- Stands between a washable grid of live rods (160 V pulses) and the circuit board that feeds it. It locates the grid and keeps urine off the contacts.
- Datum: the middle of the contact row, z up.
- 48 spring contacts, 2 mm in diameter, in four groups of 12 at 8 pitch; groups 107 apart. They come from the board behind, meet the rods' tails level with this plate's front face, and push 0.6 N each.
- Board: 3 behind the plate, M3 screws at z 8, x 0, ±107 and ±200.
- Cover over the board: M4 pillars at (±50, 38) and (±145, 54).
- Frame bar behind: M4 screws at (±180, -30). M5 screws for the grid pass at (±120, -30).
- Grid carrier in front: flat, 423 wide, z -39 to 61, with holes for 4 mm dowels at (±150, -21).
- A waste tray lies below. 30 a year.

The plate insulates, gets wet and holds threads, so it is 8 mm acetal, as large as the carrier in front. The outline is cut by laser; gap, drains and the contacts' holes are milled from the front, the rest drilled.

Liquid will creep between two flat faces. I stop it by shape, without a gasket: a recess 2 mm deep runs across the full width, from 13 mm below the contacts to 31 mm above. In a gap of 2 mm water climbs less than 8 mm, so it can't reach them from below. Three drains, 12.7 mm wide, lead down to the tray.

The contacts' holes are 3 mm for pins of 2 mm. Acetal grows more than the board: at the outermost pin, 204 mm from the middle, about 0.4 mm in 20 °C. Holes of 3.9 mm hold the dowels by a press fit. The contacts push back with only 48 × 0.6 = 29 N.

The part in CadQuery (millimetres):

```python
"""Contact plate, lying on its front face: y points up, z to the board. The contact row is at y = 1, so each y here is the brief's z plus 1."""

import cadquery as cq

REAR_BAR_Z = -29
LANE_PITCH = 107
LANES = 4
LANE_X = [(k - (LANES - 1) / 2) * LANE_PITCH for k in range(LANES)]
DIVIDER_X = [(k - LANES / 2) * LANE_PITCH for k in range(1, LANES)]
ROD_PITCH = 8
RODS_A_LANE = 12
ROD_Z = 1
ROD_X = [x + (k - (RODS_A_LANE - 1) / 2) * ROD_PITCH for x in LANE_X for k in range(RODS_A_LANE)]
CARRIER_W, CARRIER_LOW, CARRIER_SCREWS = 423, -38, (-120, 120)
CARRIER_DOWELS = [(s * 150, -20) for s in (-1, 1)]
CONTACT_T, CONTACT_HIGH, CONTACT_SCREWS, CONTACT_HOLE = 8, 62, (-180, 180), 3
AIR_GAP, AIR_LOW, AIR_HIGH, DRAIN_W, DRAINS = 2, -12, 32, 12.7, (-80, 0, 80)  # round the contacts, and from there down to the tray
BOARD_POSTS = [(x, 9) for x in (-200, *DIVIDER_X, 200)]
COVER_PILLARS = [(s * x, z) for x, z in ((50, 39), (145, 55)) for s in (-1, 1)]
CLEARANCE = {2.5: 2.9, 3: 3.4, 4: 4.5, 5: 5.5, 6: 6.6}
DOWEL_D = 4


def carrier_blank():
    """The outline of the carrier, and of the contact plate behind it."""
    return (
        cq.Workplane("XY", origin=(0, CARRIER_LOW, 0))
        .box(CARRIER_W, CONTACT_HIGH - CARRIER_LOW, CONTACT_T, centered=(True, False, False))
        .edges("|Z")
        .fillet(2)
    )


air = cq.Workplane("XY", origin=(0, AIR_LOW, 0)).box(
    CARRIER_W, AIR_HIGH - AIR_LOW, AIR_GAP, centered=(True, False, False)
)
drains = (
    cq.Workplane("XY")
    .pushPoints([(x, (CARRIER_LOW + AIR_LOW) / 2) for x in DRAINS])
    .rect(DRAIN_W, AIR_LOW - CARRIER_LOW)
    .extrude(AIR_GAP)
)
part = carrier_blank().cut(air.union(drains))

rear = cq.Workplane("XY", origin=(0, 0, CONTACT_T))
front = cq.Workplane(cq.Plane(origin=(0, 0, 0), xDir=(-1, 0, 0), normal=(0, 0, -1)))

part = (
    part.copyWorkplane(rear)
    .pushPoints([(x, ROD_Z) for x in ROD_X])
    .hole(CONTACT_HOLE)
    .copyWorkplane(rear)
    .pushPoints([(x, REAR_BAR_Z) for x in CARRIER_SCREWS])
    .hole(CLEARANCE[5])
    .copyWorkplane(rear)
    .pushPoints(COVER_PILLARS + [(x, REAR_BAR_Z) for x in CONTACT_SCREWS])
    .hole(4)
    .copyWorkplane(rear)
    .pushPoints(BOARD_POSTS)
    .hole(3)
    .copyWorkplane(front)
    .pushPoints([(-x, y) for x, y in CARRIER_DOWELS])
    .cskHole(DOWEL_D - 0.1, DOWEL_D + 0.6, 90)
)

result = part
```
